This block joins a removable forearm to the elbow of a hand-guided arm. Origin on the elbow's axis, y along it, forearm toward -x.

- The boom's tongue fills y = -17.8 to 8, with a 24 mm end radius. Its neck is 50 mm high up to x = 25, then flares toward its shoulder, which starts at x = 35.
- Between tongue and block, at +y, sit two toothed discs, together 12 mm thick. The outer one hangs on six 6 mm dowels at 14 mm radius in your block.
- To unlock, the block shifts 2.2 mm toward +y.
- A 12 mm bolt runs along the axis. Its 22 x 18 mm oblong head, at -y, must not turn.
- The forearm is a 38 mm carbon tube, lined inside for 120 mm, with a 5.2 mm hole at x = -46 on the +y side. It comes off by hand.
- A 6 mm cable passes at y = -4.9, through a grommet for a 16 mm hole.

It swings 90 degrees each way and carries 330 N m, from jaws 1.4 m out. Outdoors, 100 a year.

Tongue, discs and release add up to 25.8 + 12 + 2.2 = 40 mm, which is the fork's gap. The cheeks are 8 mm thick. Their corners, rounded to 3 mm, reach 33.4 mm from the axis and pass the shoulder at 35. The fork's floor, 25 mm from the axis, meets the tongue's neck at 90 degrees and is the stop.

The load enters through the dowels: 330 / 0.014 / 6 = 3.9 kN each, or 82 MPa on the +y cheek. The other cheek has an oblong hole that keeps the bolt's head from turning.

The tube slides 107 mm into a 38.2 mm bore, and an M5 knob enters its hole. Only two rings, 14 and 19 mm long, hold it; between them the block is pocketed from +y to 2.5 mm walls. Bending puts about 47 MPa on these. The tube's push on the outer ring, 330 / 0.0905 = 3.6 kN with the rings' middles 90.5 mm apart, also twists them, for it acts 51 mm off the open channel's shear centre. That adds 73 MPa if both rings keep the channel's ends flat, and 146 if only the inner one does: 120 to 193 MPa in all, against a yield of 276. The 0.2 mm of play lets the jaws, 1.4 m out, drop about 2.5 mm.

It is milled from 6061-T6, with 8.5 mm pocket corners for the cutter.

CAD program (build123d, mm):

```python
"""Elbow clevis. The forearm plugs into it, and comes off for the carrying case. Its square-ended cheeks swing clear of the tongue's shoulder."""

import math
from build123d import *

SLIDE_IN = 0.2  # on a bore that a carbon tube is pushed into by hand
TIGHT = 0.03  # off a seat that a dowel is pressed into
LEAD = 0.5  # lead-in chamfer
TUBE_D = 38
CLEVIS_L = 140
CLEVIS_NOSE = 24
CLEVIS_W = 56
ELBOW_H = 50
CHEEK_IN = 20
ELBOW_EDGE = 1
KNOB_X = -46
ELBOW_RING, ELBOW_WALL, ELBOW_CORNER = 14, 2.5, 8.5  # the block is pocketed from +y, and holds the tube in two rings
BOLT_D = 12
BOLT_HEAD = (22, 18)
RELEASE = 2.2
WAY_HOLE, CLEVIS_WALL = 16, 8  # a sealing grommet closes the tube toward the fork
DISC_T = 6
DISC_PIN_R = 14
DISC_PINS = 6
ADD, CUT = Mode.ADD, Mode.SUBTRACT
TOP, END, SIDE = Plane.XY, Plane.YZ, Plane.XZ  # SIDE's normal points to -y
MIDDLE = ((0, 0),)


def sin(angle):
    return math.sin(math.radians(angle))


def cos(angle):
    return math.cos(math.radians(angle))


def circle(r, count, start=0):
    return [(r * cos(start + 360 * k / count), r * sin(start + 360 * k / count)) for k in range(count)]


CLEVIS_SEAT = -ELBOW_H / 2 - CLEVIS_WALL
CLEVIS_POCKET = (ELBOW_RING - CLEVIS_L, KNOB_X - 6)
FORK_NEAR, FORK_FAR = RELEASE - CHEEK_IN, CHEEK_IN - 2 * DISC_T
WAY_Y = (FORK_NEAR + FORK_FAR) / 2


def rod(d, z0, z1, at=MIDDLE, plane=TOP, mode=ADD):
    with Locations(*[plane.location * Pos(x, y, (z0 + z1) / 2) for x, y in at]):
        Cylinder(d / 2, abs(z1 - z0), mode=mode)


def cone(d0, z0, d1, z1, at=MIDDLE, plane=TOP, mode=ADD):
    with Locations(*[plane.location * Pos(x, y, (z0 + z1) / 2) for x, y in at]):
        Cone(*((d0 / 2, d1 / 2) if z0 < z1 else (d1 / 2, d0 / 2)), abs(z1 - z0), mode=mode)


def block(x0, x1, y0, y1, z0, z1, mode=ADD):
    with Locations(((x0 + x1) / 2, (y0 + y1) / 2, (z0 + z1) / 2)):
        Box(abs(x1 - x0), abs(y1 - y0), abs(z1 - z0), mode=mode)


def hole(d, mouth, floor, at=MIDDLE, plane=TOP, lead=0):
    """A hole from its mouth to its floor, with a lead-in or countersink of that depth."""
    rod(d, mouth, floor, at, plane, CUT)
    if lead:
        cone(d + 2 * lead, mouth, d, mouth + math.copysign(lead, floor - mouth), at, plane, CUT)


def elbow_pocket(ends, width, height):
    with BuildSketch(SIDE.offset(width / 2 - ELBOW_WALL)) as room:
        with Locations((sum(ends) / 2, 0)):
            RectangleRounded(ends[1] - ends[0], height - 2 * ELBOW_WALL, ELBOW_CORNER)
    extrude(room.sketch, amount=-width, mode=CUT)


with BuildPart() as clevis:
    with BuildSketch(SIDE) as side:
        with Locations(((CLEVIS_NOSE - CLEVIS_L) / 2, 0)):
            Rectangle(CLEVIS_L + CLEVIS_NOSE, ELBOW_H)
        fillet(side.vertices().group_by(Axis.X)[-1], 3)
    extrude(amount=CLEVIS_W / 2, both=True)
    chamfer([e for e in clevis.edges() if abs(abs(e.center().Y) - CLEVIS_W / 2) < 0.01 and e.center().X > 1 - CLEVIS_L], ELBOW_EDGE)
    block(-ELBOW_H / 2, ELBOW_H, -CHEEK_IN, CHEEK_IN, -ELBOW_H, ELBOW_H, CUT)
    hole(TUBE_D + SLIDE_IN, -CLEVIS_L, CLEVIS_SEAT, plane=END, lead=1)
    elbow_pocket(CLEVIS_POCKET, CLEVIS_W, ELBOW_H)
    hole(WAY_HOLE, CLEVIS_SEAT, -ELBOW_H / 2, [(WAY_Y, 0)], END)
    hole(5, -CLEVIS_W / 2, 0, [(KNOB_X, 0)], SIDE)
    hole(BOLT_D, -CLEVIS_W / 2, 0, plane=SIDE, lead=LEAD)
    hole(6 - TIGHT, -CLEVIS_W / 2, 0, circle(DISC_PIN_R, DISC_PINS), SIDE, 0.3)
    with BuildSketch(SIDE):
        SlotOverall(*BOLT_HEAD)
    extrude(amount=CLEVIS_W, mode=CUT)

result = clevis.part
```
